Between a turning hub and a fixed bore, of 9.7 and 16.8 mm radius, this part separates two air chambers and ends the vane's 180 degree swing. The space is 36 mm long with 2.5 mm outer corners. Two hardened pins, 4 × 45 mm, lie along it 11.1 mm to each side of the axis and 7.3 mm above, and stand in both end walls. At each end of the swing the vane lies level, and its soft bumpers reach 4.0 mm above the axis and should be pressed in by 0.1 mm. They strike with up to 790 N at a radius of 12.4 mm. Air enters 16 degrees either side of the top, 6.5 mm off mid-length, and must always reach the vane. A seal moulded in later, on the upright mid-plane, needs 1.7 mm of depth from every wall. Pressure is 8 bar from either side; 20,000 a year.

The blow should reach the end walls through steel, so I mould PA6-GF30 round the pins. The plastic only spreads the load. Each stop wall is 6.6 mm thick and starts 3.9 mm above the axis, which presses the bumpers by the 0.1 mm asked.

A solid sector would sink and warp as it cools. I use a 2.2 mm shell round the hub, with 1.8 mm ribs and 0.6 degrees of draft. It stands 0.4 mm clear of hub and bore, so that only the seal touches them.

The middle wall is 4.4 mm thick and carries a 2.4 mm groove for the seal, between cheeks of about 1 mm. A gap in the cheeks lets the seal key itself in.

Between the ribs the sector is open under both air inlets. A 5 mm notch through each stop wall leads the air on to the vane, even when it rests on the stop.

The part in build123d (millimetres):

```python
"""Divider. Z is the hub's axis, with Z = 0 at mid-length, and Y points up."""

import functools
from build123d import *

BODY_R = 28  # the housing's outside; here it only sizes a cutter
BORE_R, HUB_R = 16.8, 9.7
CHAMBER_Z, CORNER_R = 18, 2.5
BEARING_Z = 20
BLADE_T = 4.4
SKIN_T = 1.1
BUMPER_H = 0.7
CUSHION = 0.1  # the bumpers give this much over the last half degree
DIVIDER_GAP, SHELL_T, MOULD_DRAFT = 0.4, 2.2, 0.6
STOP_T, STOP_X, STOP_Y = 6.6, 14.5, BLADE_T / 2 + SKIN_T + BUMPER_H - CUSHION
STOP_CORNER = 1.6  # clears the chamber's round corners, and draws from the mould
NOTCH_X, NOTCH_W = 10.4, 5  # the air's way through each stop wall
WALL_T, SEAL_GROOVE_W, SEAL_FLOOR = 4.4, 2.4, 1.7  # the groove's floor, from the faces that are sealed
TAB_W = 2
RIB_T, RIB_ZS, RIB_ROOT = 1.8, (-15, -9.5, 9.5, 15), 0.6
PIN_D, PIN_L, PIN_X, PIN_Y = 4, 45, 11.1, 7.3  # ISO 8734; each end takes up to 400 N when the vane strikes
PIN_PLACES = [(-PIN_X, PIN_Y), (PIN_X, PIN_Y)]


def section(*points):
    """Half section about Z from (radius, z) points; a third number rounds that corner."""
    with BuildSketch(Plane.XZ) as half:
        Polygon(*[p[:2] for p in points], align=None)
        for r, z, *corner in points:
            if corner:
                fillet(half.vertices().sort_by_distance((r, z, 0))[0], corner[0])
    return half.sketch


def paddle(near, far, half_length, corner, x=0):
    """An outline in the plane of vane and divider, from near to far along Y, with its far corners rounded."""
    with BuildSketch(Plane.YZ.offset(x)) as outline:
        with Locations(((near + far) / 2, 0)):
            Rectangle(abs(far - near), 2 * half_length)
        fillet(outline.vertices().group_by(Axis.X)[-1 if far > near else 0], corner)
    return outline.sketch


def loop(inset, x=0, proud=0):
    """The divider's outline between hub, end walls and bore, drawn in from all of them. proud: so much less from the hub."""
    return paddle(HUB_R + inset - proud, BORE_R - inset, CHAMBER_Z - inset, CORNER_R - inset, x)


@functools.cache
def make_divider():
    """Ribbed sector that parts the two chambers and ends the swing, moulded round two steel pins that key it into both end walls."""
    inner_r, outer_r, end_z = HUB_R + DIVIDER_GAP, BORE_R - DIVIDER_GAP, CHAMBER_Z - DIVIDER_GAP
    parting = Plane(origin=(0, PIN_Y, 0), x_dir=(1, 0, 0), z_dir=(0, 1, 0))
    with BuildPart() as divider:
        # Shell round the hub, and the two stop walls
        with BuildSketch() as shell:
            Circle(inner_r + SHELL_T)
            with Locations((0, STOP_Y + STOP_T / 2)):
                Rectangle(2 * (STOP_X + 1), STOP_T)
            fillet([v for v in shell.vertices() if v.Y > PIN_Y and abs(v.X) < PIN_X], 2 * RIB_ROOT)
        extrude(amount=CHAMBER_Z, both=True)
        # Sealing wall and ribs
        with BuildSketch(parting) as ribs:
            Rectangle(WALL_T, 2 * BEARING_Z)
            with Locations(*[(0, z) for z in RIB_ZS]):
                Rectangle(2 * BORE_R, RIB_T)
            fillet([v for v in ribs.vertices() if abs(v.X) < WALL_T and abs(v.Y) < CHAMBER_Z], 2 * RIB_ROOT)
        extrude(amount=BORE_R - PIN_Y, both=True, taper=MOULD_DRAFT)
        fillet([e for e in divider.edges(Select.NEW) if e.center().Y > STOP_Y + STOP_T - 0.1 and abs(e.center().Z) < CHAMBER_Z - 0.1], RIB_ROOT)
        split(bisect_by=parting.offset(STOP_Y - PIN_Y))
        # Trimmed to the chamber, with drafted ends
        revolve(section((inner_r, DIVIDER_GAP / 2 - CHAMBER_Z), (outer_r, DIVIDER_GAP / 2 - CHAMBER_Z, CORNER_R),
                        (outer_r, CHAMBER_Z - DIVIDER_GAP / 2, CORNER_R), (inner_r, CHAMBER_Z - DIVIDER_GAP / 2)), Axis.Z, mode=Mode.INTERSECT)
        with BuildSketch(parting) as plan:
            Rectangle(2 * STOP_X, 2 * end_z)
            chamfer(plan.vertices(), STOP_CORNER)
            # Notches, which lead the air from each port to its side of the vane
            with GridLocations(2 * (NOTCH_X + NOTCH_W / 2), 0, 2, 1):
                RectangleRounded(NOTCH_W, NOTCH_W, RIB_ROOT, mode=Mode.SUBTRACT)
        extrude(amount=BORE_R, both=True, taper=MOULD_DRAFT, mode=Mode.INTERSECT)
        # Groove for the seal, and a gap in its cheeks for the seal's tabs
        with BuildPart(mode=Mode.SUBTRACT):
            Box(SEAL_GROOVE_W, 2 * BODY_R, 2 * BODY_R)
            extrude(loop(SEAL_FLOOR), amount=SEAL_GROOVE_W, both=True, mode=Mode.SUBTRACT)
            with Locations((0, BORE_R)):
                Box(2 * WALL_T, 2 * SEAL_FLOOR, TAB_W)
        with Locations(*PIN_PLACES):
            Cylinder(PIN_D / 2, PIN_L, mode=Mode.SUBTRACT)
    return divider.part


result = make_divider()
```
